- Cross bar at the tip of a robot's camera boom, carrying two depth cameras.
- Datum: the middle of the bar; z along it.
- Boom: 20 mm square, meets the bar square on at z = −13. A single M5 button screw stands in its tip, head 9.5 mm wide and 2.75 mm high, turned by a 3 mm key. No other fixing is available there.
- Camera mounts: one on each side of the bar, next to the boom's side, centred at z = 8 and z = 0. Each bears on 44 mm of the bar and is held by two M4 screws 30 mm apart. Their heights need setting on site.
- Cameras: 90 mm long, parallel to the bar, which should reach past their ends to guard them.
- Load: about 0.2 kg of cameras and mounts, 10 N in a 5 g knock.
- Damp indoor air; 10 a year.

Setting the cameras' heights calls for slots, and slotted 20 x 20 mm profile in 6063 has one on every side. The bar is a 135 mm length, sawn square. That reaches 14.5 mm past the higher camera's end.

The mounts clamp to slot nuts in the two side slots and slide when loosened. The boom's M5 screw needs no hole of its own: its head runs inside the slot that faces the boom, and the 1.8 mm lips are clamped between head and boom.

Once the bar is on, that head is hidden. So one 4.5 mm hole is drilled through at z = −13, from the slot on the far side and across the core, and the 3 mm key reaches the screw through it. One screw leaves the bar free to turn when loose, so it is squared by eye and then tightened. Friction is enough for 10 N.

CAD program (OpenSCAD, mm):

```openscad
// Head bar.

$fn = 96;

CELL = 20;  // 20-series profile, slot 6
CORE = 4.2;
SLOT = [[3.1, 10], [3.1, 8.2], [5.5, 8.2], [5.5, 6.6], [2.9, 4]];  // half a slot, from the middle of its cell
HEAD_L = 135;
HEAD_RISE = 13;

// Outline of a slotted profile with its core.
module profile_section() {
    slot = concat(SLOT, [for (i = [len(SLOT) - 1 : -1 : 0]) [-SLOT[i][0], SLOT[i][1]]]);
    corner = [[-9.2, 10], [-10, 9.2]];
    side = concat(slot, corner);
    half = concat([for (p = side) [p[1], -p[0]]], side);
    difference() {
        polygon(concat(half, [for (p = half) -p]));
        circle(d = CORE);
    }
}

// Along Z about its middle.
module profile(length) {
    linear_extrude(height = length, center = true)
        profile_section();
}

difference() {
    profile(HEAD_L);
    // for the key of the hidden screw
    translate([0, 0, -HEAD_RISE])
        rotate([90, 0, 0])
            cylinder(d = 4.5, h = CELL, center = true);
}
```
